A 19.05 mm PFA tube, its end flared into a cuff 23 mm outside with a 1.5 mm wall, has to be clamped onto the nose of a chemical fitting by hand and then with an open spanner. Measured from the fitting's stop face, its M30 x 2 male thread runs from 3 to 14 mm, and its 20 mm nose ends at 26 mm in a cone 30 degrees from square that narrows to 16.8 mm; seated on the cuff, the part must stand 1.5 mm off the stop face, so that it can be retightened after hot cycles. It meets acid fumes, 1.6 N m of tightening (about 500 N of thrust) and 314 N of tube load, and 10,000 are needed a year from a shop whose moulded walls are sound only to about 4 mm.

At 10,000 a year I mould it in PFA, which stands the fumes and wastes far less resin than turning. The seat copies the nose's 30 degrees and meets the 19.3 mm tube hole 25.5 mm from the mouth, which gives the 1.5 mm of take-up. A 23.1 mm chamber backs the cuff.

The 37 mm barrel leaves 3.5 mm outside the thread. Its 18 grooves serve the fingers and hold the nut while the thread core unscrews. Thrust and tube load together pull with about 810 N, at worst all of it on the 150 mm² of the chamber's wall, or 5.4 MPa.

A solid 32 mm hexagon would be 6.3 mm thick round the hole, so six pockets, 17 mm deep, leave a skin, a tube guide and a 1.3 mm web to each corner. Just under 4 mm of solid remains between thread and pocket floors; pockets 16 mm deep would leave nearly 5 mm, almost 1 mm more than the shop moulds sound. Trial shots must still show whether this solid is sound.

The part in CadQuery (millimetres):

```python
"""Cap nut, built along +z from its mouth at z = 0; seated on the cuff, the mouth is 1.5 mm off the fitting's stop face."""

from math import cos, radians, tan
import cadquery as cq

DRAFT = 0.5  # on the moulded nuts
SLOPE = tan(radians(DRAFT))
TUBE_D = 19.05
FLARE_WALL = 1.5  # the tube's wall, thinned by flaring
TAKE_UP = 1.5  # a nut that sits on its flare stands this far off the body, so it can be retightened
SEAT_ANGLE = 30  # of both cones, from square to the axis
SEAT_SLOPE = tan(radians(SEAT_ANGLE))
NOSE_D = 20
NOSE_L = 12
TIP_D = 16.8
CAP_D, CAP_PITCH, CAP_L = 30, 2, 14  # ISO 261 M30 x 2
INNER_R = 0.8  # hidden inside corners
NUT_L = 42.5
BARREL_D, BARREL_L, SHOULDER_R = 37, 27, 3
GROOVES, GROOVE_W, GROOVE_DEEP, GROOVE_L = 18, 3, 1, 22
HEX_AF = 32
GUIDE_D, GUIDE_L = 24, 5.5
HOLE_D = TUBE_D + 0.25
HEX_WALL, WEB_W, POCKET_R = 1.3, 1.3, 0.4
POCKET_DEEP = 17  # leaves just under 4 mm of solid above the thread
SLEEVE_D, SLEEVE_L, SLEEVE_CONE_L = 27, 5, 4  # the flare chamber's wall inside the pockets
NUT_THREAD_L = CAP_L + CAP_PITCH
CHAMBER_D = NOSE_D + 2 * FLARE_WALL + 0.1  # slips over the tube's cuff and backs it
MOUTH_CHAMFER, CHAMBER_LEAD_IN, EDGE_R, SEAT_R = 0.5, 1, 0.5, 2
SEAT_Z = CAP_L + NOSE_L - (HOLE_D - TIP_D) / 2 * SEAT_SLOPE + FLARE_WALL / cos(radians(SEAT_ANGLE)) - TAKE_UP


def corner(sketch, point):
    return sketch.reset().vertices(cq.selectors.NearestToPointSelector((*point, 0)))


def revolved(sketch):
    return cq.Workplane("XZ").placeSketch(sketch).revolve(360, (0, 0, 0), (0, 1, 0))


hex_foot, hex_top = BARREL_L - SHOULDER_R, NUT_L - GUIDE_L

# Barrel, drafted along the grooves, and its rounded shoulder
shoulder = (BARREL_D / 2, BARREL_L)
barrel = cq.Sketch().polygon([
    (0, 0), (BARREL_D / 2 - GROOVE_L * SLOPE, 0), (BARREL_D / 2, GROOVE_L), shoulder, (0, BARREL_L), (0, 0)])
corner(barrel, shoulder).fillet(SHOULDER_R)
nut = revolved(barrel)

# Grip grooves, open at the mouth
grooves = (
    cq.Workplane("XY")
    .polarArray(BARREL_D / 2, 0, 360, GROOVES)
    .rect(2 * (GROOVE_DEEP + GROOVE_L * SLOPE), GROOVE_W + GROOVE_L * SLOPE)
    .extrude(GROOVE_L, taper=DRAFT)
)
nut = nut.cut(grooves)

# Hexagon and tube guide
hexagon = (
    cq.Workplane("XY", origin=(0, 0, hex_foot))
    .polygon(6, HEX_AF / cos(radians(30)))
    .extrude(hex_top - hex_foot, taper=DRAFT)
)
guide = cq.Workplane("XY", origin=(0, 0, hex_top)).circle(GUIDE_D / 2).extrude(GUIDE_L, taper=DRAFT)
nut = nut.union(hexagon).union(guide)

# Six pockets round the guide leave a web to each corner
pockets = (
    cq.Sketch()
    .regularPolygon((HEX_AF / 2 - HEX_WALL) / cos(radians(30)), 6, 30)
    .circle(GUIDE_D / 2, mode="s")
)
for angle in (0, 60, 120):
    pockets.rect(BARREL_D, WEB_W, angle, mode="s")
pockets.reset().vertices().fillet(POCKET_R)
nut = nut.cut(
    cq.Workplane(cq.Plane((0, 0, hex_top), (1, 0, 0), (0, 0, -1)))
    .placeSketch(pockets)
    .extrude(POCKET_DEEP, taper=DRAFT)
)

# They narrow round the flare chamber, whose wall the webs carry
floor = hex_top - POCKET_DEEP
sleeve_foot, sleeve_top = (SLEEVE_D / 2, floor), floor + SLEEVE_L + SLEEVE_CONE_L
sleeve = cq.Sketch().polygon([
    (0, NUT_THREAD_L), (HEX_AF / 2, floor), sleeve_foot, (SLEEVE_D / 2 - SLEEVE_L * SLOPE, floor + SLEEVE_L),
    (GUIDE_D / 2, sleeve_top), (0, sleeve_top), (0, NUT_THREAD_L)])
corner(sleeve, sleeve_foot).fillet(INNER_R)
nut = nut.union(revolved(sleeve))

# Thread, flare chamber, coned seat and tube hole
mouth_z, rim_z = NUT_THREAD_L + CHAMBER_LEAD_IN, SEAT_Z - (CHAMBER_D - HOLE_D) / 2 * SEAT_SLOPE
chamber_mouth = (CHAMBER_D / 2 + (rim_z - mouth_z) * SLOPE, mouth_z)
seat_rim, seat_edge = (CHAMBER_D / 2, rim_z), (HOLE_D / 2, SEAT_Z)
inside = cq.Sketch().polygon([
    (0, 0), (CAP_D / 2 + MOUTH_CHAMFER, 0), (CAP_D / 2, MOUTH_CHAMFER), (CAP_D / 2, NUT_THREAD_L),
    chamber_mouth, seat_rim, seat_edge, (HOLE_D / 2 + (NUT_L - SEAT_Z) * SLOPE, NUT_L), (0, NUT_L), (0, 0)])
corner(inside, chamber_mouth).fillet(INNER_R)
corner(inside, seat_rim).fillet(SEAT_R)
corner(inside, seat_edge).fillet(EDGE_R)
nut = nut.cut(revolved(inside))

result = nut
```
